- Encloses a vacuum fan, carries its motor and leads the air up and out. One per robot, 50,000 a year.
- Datum: fan axis; Z = 0 on top of the plate it stands on.
- Plate: centring ring 75.7 mm outside, 2.8 mm high; fixing points at ±(34, 28) and ±(0, -44.5) mm, for 2.9 mm thread-forming screws.
- Impeller: 70 mm across, Z 1.2 to 10, 19,000 rpm, clockwise seen from above. The air leaves its rim swirling.
- Motor: 36 mm across, upright, mounting face at Z 17; boss 13 mm across and 2.5 mm deep below it; M3 holes at X ±12.5. Up to 50 W; it needs cooling. Its lead, six wires side by side and 9 mm wide, leaves toward -X at Z 27.6.
- Outlet: an opening of 45.4 x 40.6 mm in a wall whose underside is at Z 31.4. No damp air may escape beside it.
- Pressure rise 2.5 kPa.

The housing has to centre the motor, straighten the air and cool the motor with it. PC-ABS holds its stiffness under a warm motor better than ABS, and one moulding keeps motor seat and bore in line.

The bore is 76 mm at its mouth, 0.15 mm a side over the centring ring and 3 mm clear of the impeller. Eight curved vanes hang under the deck, 0.8 mm above the impeller, and turn the swirl inward.

Openings between the vanes pass the air up round the motor. The deck stays whole over each vane, so eight spokes carry the motor's seat. A duct of about 46.8 mm bore leaves a 5.4 mm gap round the can. It ends 2 mm below the outlet wall, room for a squeezed gasket, and has a notch 10 mm wide for the lead. With the gasket alone the notch would leak: it is 2.6 mm deep and the six wires are 1.4 mm thick, which leaves about 17 mm² beside them, more than the squeezed gasket fills. So neutral-cure silicone, laid in the notch before the wires and again over them, fills it flush with the duct's top. It is of the alkoxy type, which doesn't attack polycarbonate, and skins over before the gasket closes on it, so that the two don't stick together.

Four ears have feet that hold the rim 1 mm off the plate, which fixes the squeeze of a gasket there.

CAD program (build123d, mm):

```python
"""Fan housing. Z = 0 lies 45.8 mm below the top of the plate, which is at COVER_TOP."""

import math
from build123d import *

WALL = 1.8
THIN_WALL = 1.6
RIB = 1.2
DRAFT = 0.6
BOSS_D = 6
CLEAR_D = 3.3
EAR_D = 8
COVER_Z = 44
COVER_TOP = COVER_Z + WALL
FAN_SCREWS = [(34, 28), (0, -44.5)]
BLADE_T = 1.1
HOUSING_BORE_R = 38
HOUSING_Z = 46.8
DECK_Z = 61
VANES, VANE_R, VANE_SWEEP, VANE_Z = 8, 16.5, 28, 56.6
DUCT_R = 25
DUCT_TOP = 75.2
DUCT_NOTCH = (10, 2.6)
FAN_MOTOR_D = 36
FAN_BOSS_D = 13
FAN_SCREW_X = 12.5


def lean(height, angle=DRAFT):
    return abs(height) * math.tan(math.radians(angle))


def both(points):
    """The points, and the same points turned half round the fan's axis."""
    return [(s * x, s * y) for s in (1, -1) for x, y in points]


def rod(at, z0, z1, d):
    return Solid.make_cylinder(d / 2, abs(z1 - z0), Plane((*at, min(z0, z1))))


def post(at, root, tip, d):
    """A drafted boss or core pin, d across at its tip."""
    return Solid.make_cone(d / 2 + lean(tip - root), d / 2, abs(tip - root), Plane((*at, root), z_dir=(0, 0, tip - root)))


def rib(a, b, root, tip, t=RIB):
    """A drafted rib from a to b, t thick at its tip."""
    way, middle = Vector(b) - Vector(a), (Vector(a) + Vector(b)) / 2
    ends = [Wire.make_rect(way.length + 2 * g, t + 2 * g, Plane((middle.X, middle.Y, z), x_dir=way, z_dir=(0, 0, 1))) for z, g in ((root, lean(tip - root)), (tip, 0))]
    return Solid.make_loft(ends, ruled=True)


def drafted(outline, root, tip, angle=DRAFT):
    """The outline, standing at root and narrowing toward tip."""
    face = outline.faces()[0].moved(Pos(0, 0, root))
    return Solid.extrude_taper(face if face.normal_at().Z * (tip - root) > 0 else -face, (0, 0, tip - root), angle)


def lathed(points):
    """A solid of revolution about Z from its section, as (radius, height)."""
    return Solid.revolve(Face(Wire.make_polygon([(r, 0, z) for r, z in points])), 360, Axis.Z)


ALL_FAN_SCREWS = both(FAN_SCREWS)


def ears(pairs):
    """An ear round each screw, with a web to the second point."""
    with BuildSketch() as outline:
        for at, root in pairs:
            SlotArc(Edge.make_line(at, root), EAR_D)
    return outline.sketch


def vane(grow):
    """One return vane, seen from above: it takes the swirling air at the wall, and leads it straight in."""
    with BuildSketch() as outline:
        SlotArc(Edge.make_tangent_arc((VANE_R, 0), (1, 0), Vector(HOUSING_BORE_R + 1, 0).rotate(Axis.Z, VANE_SWEEP)), BLADE_T + 2 * grow)
    return outline.sketch


r, deck_top, bore = HOUSING_BORE_R + THIN_WALL, DECK_Z + WALL, DUCT_R - THIN_WALL
with BuildPart() as vanes:
    with PolarLocations(0, VANES):
        add(drafted(vane(lean(deck_top - VANE_Z)), DECK_Z + 0.5, VANE_Z))
    add(lathed([(0, VANE_Z), (r - 1, VANE_Z), (r - 1.3, DECK_Z - 1), (r - 3, DECK_Z + 0.5), (0, DECK_Z + 0.5)]), mode=Mode.INTERSECT)
with BuildPart() as housing:
    with BuildSketch(Plane.XZ) as section:
        Polygon((0, DECK_Z), (HOUSING_BORE_R - 0.2, DECK_Z), (HOUSING_BORE_R, HOUSING_Z), (r, HOUSING_Z), (r - 0.2, deck_top), (DUCT_R, deck_top),
                (DUCT_R - 0.15, DUCT_TOP), (bore + 0.15, DUCT_TOP), (bore, deck_top), (0, deck_top), align=None)
        for z, radius in ((DECK_Z, 3), (deck_top, 3 + THIN_WALL)):
            fillet(section.vertices().filter_by(lambda v: abs(v.Y - z) < 0.01 and v.X > DUCT_R + 1), radius)
    revolve()
    with BuildSketch(Plane.XY.offset(DECK_Z)):  # the air leaves round the motor, and cools it
        Circle(bore)
        Circle(FAN_MOTOR_D / 2 + 0.5, mode=Mode.SUBTRACT)
        with PolarLocations(0, VANES):
            add(vane(0.8), mode=Mode.SUBTRACT)
        Circle(FAN_BOSS_D / 2 + 0.05)
        with GridLocations(2 * FAN_SCREW_X, 1, 2, 1):
            Circle(1.7)
    extrude(amount=WALL, mode=Mode.SUBTRACT)
    add(vanes.part)
    add(rib((-DUCT_R - 1, 0), (-DUCT_R + 3, 0), DUCT_TOP, DUCT_TOP - DUCT_NOTCH[1], DUCT_NOTCH[0]), mode=Mode.SUBTRACT)  # the motor's lead leaves under the duct's gasket, bedded in silicone that fills the notch
    with BuildSketch(Plane.XY.offset(HOUSING_Z)):
        add(ears([((x, y), (0.8 * x, 0.8 * y)) for x, y in ALL_FAN_SCREWS]))
        Circle(r - 1, mode=Mode.SUBTRACT)
    extrude(amount=WALL)
    add([post(at, HOUSING_Z, COVER_TOP, BOSS_D + 0.5) for at in ALL_FAN_SCREWS])  # feet set the gasket's squeeze
    add([rod(at, COVER_TOP, HOUSING_Z + WALL, CLEAR_D) for at in ALL_FAN_SCREWS], mode=Mode.SUBTRACT)

result = housing.part
```
